A 200 W motor drives a robot's wrist through a toothed belt. It needs a mount that also lets the belt be tensioned. Yearly need: 300.

Datum: the motor's axis at its nominal place, x along the belt.
- Motor: flange 60 mm square, pilot Ø50 and 3 mm high, four M4 screws on a 70 mm circle at 45°, which reach 5 mm past the flange.
- The wrist casting has a flat face with a 68 mm square window, through which the motor hangs. M4 threads lie at x ±42, y ±22.
- The motor must move at least 2.5 mm each way along x.
- Under the cover there is room 72 mm high in y.
- The belt runs 18 mm outside the casting's face and pulls with about 140 N.
- Closed, dry space, but with reversing loads all day.

The motor hangs in a window, so a flat plate across it is enough. It is laser-cut from 4 mm DC01, tapped and zinc-plated.

At 104 × 66 mm it rests on the casting at both ends of the 68 mm window and fits under the cover. Four slots, 10.5 × 4.5 mm, lie along the belt over the threads at ±42 and ±22. An M4 screw can move about 3 mm each way in them. Tightened to about 4 kN each, the four hold 4 × 4 × 0.15 = 2.4 kN by friction, far above the belt's 140 N. Each needs an M4 washer, 9 mm across, under its head. A bare 7 mm head bears on only about 9 mm² beside the slot, and at over 400 MPa it would sink into the soft sheet and lose its grip; the washer bears on about 25 mm², at 160 MPa.

The thickness comes from the motor. Four millimetres takes in the 3 mm pilot, in a hole of 50.4, and gives the M4 screws more than five turns of thread. No nuts are then needed where no spanner reaches. The belt's moment, 140 N × 18 mm = 2.5 N m, is small for it.

The model, in CadQuery:

```python
"""J5 motor plate. Slotted, to tension the belt."""

import cadquery as cq

M4_CLEAR = 4.5
J5_MOTOR_PILOT = 50
J5_MOTOR_PCD = 70
J5_MOTOR_HOLES = 4
MOTOR_PLATE_T = 4

plate = (
    cq.Workplane("XY")
    .rect(104, 66)
    .extrude(MOTOR_PLATE_T)
    .edges("|Z")
    .fillet(5)
)

# pilot of the motor
plate = plate.cut(
    cq.Workplane("XY", origin=(0, 0, -1))
    .circle((J5_MOTOR_PILOT + 0.4) / 2)
    .extrude(MOTOR_PLATE_T + 2)
)

# slots for the plate's screws
slots = (
    cq.Workplane("XY", origin=(0, 0, -1))
    .rarray(2 * 42, 2 * 22, 2, 2)
    .slot2D(10.5, M4_CLEAR)
    .extrude(MOTOR_PLATE_T + 2)
)
plate = plate.cut(slots)

# M4 threads for the motor, right through the plate
motor_holes = (
    cq.Workplane("XY", origin=(0, 0, -1))
    .polarArray(J5_MOTOR_PCD / 2, 45, 360, J5_MOTOR_HOLES)
    .circle(4 / 2)
    .extrude(MOTOR_PLATE_T + 2)
)
plate = plate.cut(motor_holes)

result = plate
```
